This part closes the top of a thyristor case and holds both terminals, gas-tight for 20 years. Datum: the rim of the steel shell, X through both terminals.

- Shell: 1 mm steel wall, 13 ppm/K; bore 21.8 mm, widening to 22.4 mm over the top 1.1 mm.
- Load terminal: tube 4.2 mm across at X = −2 mm.
- Trigger terminal: tube 1.7 mm across at X = 3.5 mm. Both tubes are nickel-iron, 10 ppm/K, and end 6.2 mm below the rim; their ends stay open.
- 1400 V peak to the shell: at least 6 mm over the outer surface. Between terminals, only a few volts: 2 mm.
- 40 N side pull on the load terminal, 14.1 mm above the rim.
- Damp, dusty air outside.
- 50,000 a year.

Plastics let moisture through in 20 years, so the part must fuse to the metal. Soda-lime glass expands 9 ppm/K: close to the tubes, and less than the steel, which therefore shrinks onto it and keeps the seal pressed.

It fills the shell's whole mouth. That leaves 7.1 mm of surface from the load tube to the steel, 6.85 mm from the trigger tube, and about 2.5 mm between the tubes.

The side pull sets the depth. At 6 mm the tube presses the glass edge with roughly 6 × 40 × 17.1/(4.2 × 6²) = 27 MPa; at 3 mm it would be near 100. The tubes' ends still stand 0.2 mm clear below. The top has a 0.4 mm crown.

A slightly smaller preform is pressed round two core pins, so its holes are straight. It is then fused to shell and tubes on a graphite jig and annealed. Samples need a leak test after the side pull.

The part in OpenSCAD (millimetres):

```openscad
// Insulator.

$fn = 96;

CAP_D = 23.8;
CAP_T = 1;
RIM_H = 1.1;
MOUTH_D = 22.4;
CAP_BORE = CAP_D - 2 * CAP_T;
GLASS_CROWN = 0.4;
GLASS_T = 6;
CATHODE_X = -2;
CATHODE_D = 4.2;
GATE_X = 3.5;
GATE_D = 1.7;
play = 0;
eps = 0.01;

// As fused, it closes the whole top of the cap; with play it is the preform
bore = CAP_BORE / 2 - play;
underside = -GLASS_T - play;
mouth = MOUTH_D / 2 - play;

// The crown is a shallow spherical cap, level at its apex
crown_r = (mouth^2 + GLASS_CROWN^2) / (2 * GLASS_CROWN);
crown_angle = asin(mouth / crown_r);
crown_steps = 16;
crown = [
    for (i = [0 : crown_steps])
        let (a = crown_angle * i / crown_steps)
        [crown_r * sin(a), GLASS_CROWN - crown_r * (1 - cos(a))]
];

module pin_hole(x, d) {
    translate([x, 0, underside - eps])
        cylinder(r = d / 2 + play, h = GLASS_CROWN - underside + 2 * eps);
}

module glass() {
    difference() {
        rotate_extrude()
            polygon(concat(crown, [
                [bore, -RIM_H],
                [bore, underside],
                [0, underside]
            ]));
        pin_hole(CATHODE_X, CATHODE_D);
        pin_hole(GATE_X, GATE_D);
    }
}

glass();
```
